This hub links a servo's horn to the thin bearing that carries a robot's leg or trunk. Heights are from the servo's mounting face, in mm.

- Horn: 22 across, face at 5.0, eight M2 threads on a 16 circle, centre screw.
- A shim between horn and hub, 0.61 thick as a rule, is chosen at assembly.
- Bearing: bore 25.4, width 4.762 +0/-0.127, underside at 5.3. Its inner ring is 28.7 outside.
- A flat washer above must clamp the inner ring and never touch the hub.
- Heads of the servo's own screws reach height 4.0, at 13.9 from the axis.
- Loads: 3.6 N m of torque, and an estimated 30 N m of tilt in a side fall.
- Nine a year. Hub and bearing must lift out together.

Everything here is round about one axis, so the hub is turned from 6061 bar and then drilled.

A 25.41 mm spigot gives the bearing a light press fit of 0.01 mm. It ends at 9.81 mm. The narrowest bearing reaches 9.93, so the washer always meets the ring first. A 28 mm flange, 1 mm thick, holds the ring from below and passes 0.3 mm over the screw heads.

Underneath, a 22.1 mm recess takes in the horn's top 0.7 mm and centres the hub; its floor allows for the 0.61 mm shim. Four 2.2 mm holes let long screws clamp washer, ring, hub and horn together. The 12 mm bore clears the horn's centre screw.

The thin flange under 30 N m of tilt is the point to test.

The model, in build123d:

```python
"""Yaw hub. Pressed into the thin bearing on the bench, and centred on the horn; z = 0 is the servo's face"""

import math
from build123d import *

Z = Vector(0, 0, 1)
M2_FREE = 2.2
TIGHT = 0.01
LEAD_IN = 0.3
SHIM = 0.61
HORN_D = 22.0
HORN_H = 5.0
HORN_PCD = 16.0
HORN_TAPS = [(HORN_PCD / 2 * math.cos(a), HORN_PCD / 2 * math.sin(a)) for a in map(math.radians, range(0, 360, 45))]
HORN_HOLES = HORN_TAPS[1::2]
YAW_BORE = 25.4
YAW_W = 4.762
YAW_Z = 5.3
YAW_TOP, PROUD = YAW_Z + YAW_W, 0.25  # the bearing's width is +0/-0.127, so its inner ring always stands proud of the spigot and takes the clamping
CARRIER_H = YAW_TOP - PROUD
HUB_D = 28.0
HUB_LOW = 4.3
HUB_BORE = 12.0
HUB_RECESS = HORN_D + 0.1


def anticlockwise(points):
    area = sum(a[0] * b[1] - b[0] * a[1] for a, b in zip(points, [*points[1:], points[0]]))
    return list(points) if area > 0 else list(points)[::-1]


def outline(corners):
    """A polygon; a corner's third number is its radius."""
    with BuildSketch() as sketch:
        Polygon(*[c[:2] for c in anticlockwise(corners)], align=None)
        for c in corners:
            if len(c) > 2:
                fillet(sketch.vertices().sort_by_distance((c[0], c[1], 0))[0], c[2])
    return sketch.sketch


def discs(spots, d):
    with BuildSketch() as sketch:
        with Locations(*spots):
            Circle(d / 2)
    return sketch.sketch


def pierce(plane, way, depth, *sketches):
    """Cuts the sketches from the plane into the piece that is being built."""
    for sketch in sketches:
        extrude(plane * sketch, amount=depth, dir=way, mode=Mode.SUBTRACT)


r, top, floor = (YAW_BORE + TIGHT) / 2, CARRIER_H, HORN_H + SHIM
section = [(HUB_BORE / 2, floor), (HUB_RECESS / 2, floor), (HUB_RECESS / 2, HUB_LOW), (HUB_D / 2, HUB_LOW), (HUB_D / 2, YAW_Z), (r, YAW_Z),
           (r, top - LEAD_IN), (r - LEAD_IN, top), (HUB_BORE / 2, top)]
with BuildPart() as hub:
    revolve(Plane.XZ * outline(section), Axis.Z)
    pierce(Plane.XY, Z, top, discs(HORN_HOLES, M2_FREE))

result = hub.part
```
